- Clamps a landing skid, a carbon tube 18 mm outside, into the saddle of a drone's leg joint.
- Datum: the skid's axis, y along it, z up toward the saddle.
- The saddle is 32 x 40 mm. Its face lies at z = 0.3, with M3 threads, which end at z = 9, at (±12.6, ±14).
- The whole joint is tilted 20° about the skid, and the ground lies 16 mm below the skid's axis. In normal standing the cap must not touch it.
- In a hard landing the skid bends until the cap does meet the ground, with up to 2,100 N.
- Mud, grit and rain; the skid is replaced in the field.
- 200 a year.

Ground clearance settles this shape. Metal under the tube has to go down to z = -11.5. Tilted by 20°, a plain block of that depth would reach 16.3 mm down with its corner, into the ground. So the ears under the heads stop at z = -6, and only a back 18 mm wide goes on down to z = -11.5. Its lower corner then reaches 13.9 mm below the skid's axis and clears the ground by 2 mm.

The back leaves 2.5 mm of metal under the tube for the blow of a hard landing, and 0.85 mm beside each 5.5 mm screw head.

The upper face lies at z = -0.3. With the saddle's own gap that leaves 0.6 mm, so the screws squeeze the tube along its full 40 mm.

It is milled from 6061-T6 and anodised, with four 3.4 mm holes.

CAD program (CadQuery, mm):

```python
"""Tee cap."""

import cadquery as cq

SIDES = (-1, 1)
M3_CLEAR = 3.4
CLAMP_GAP = 0.3
SKID_D = 18
SADDLE = (32, 40)
SADDLE_SCREW = (12.6, 14)
TEE_CAP_H, TEE_CAP_EAR, TEE_CAP_W = 11.5, 6, 18


def mirrored(x, y):
    return [(i * x, j * y) for i in SIDES for j in SIDES]


cap = (
    cq.Workplane("XY", origin=(0, 0, -CLAMP_GAP))
    .rect(*SADDLE)
    .extrude(CLAMP_GAP - TEE_CAP_EAR)
    .edges("|Z")
    .fillet(3)
)
cap = cap.union(
    cq.Workplane("XY", origin=(0, 0, -TEE_CAP_H)).box(
        TEE_CAP_W, SADDLE[1], TEE_CAP_H - TEE_CAP_EAR, centered=(True, True, False)
    )
)
cap = cap.cut(cq.Workplane("XZ").circle(SKID_D / 2).extrude(SADDLE[1], both=True))
cap = (
    cap.copyWorkplane(cq.Workplane("XY"))
    .pushPoints(mirrored(*SADDLE_SCREW))
    .hole(M3_CLEAR)
)

result = cap
```
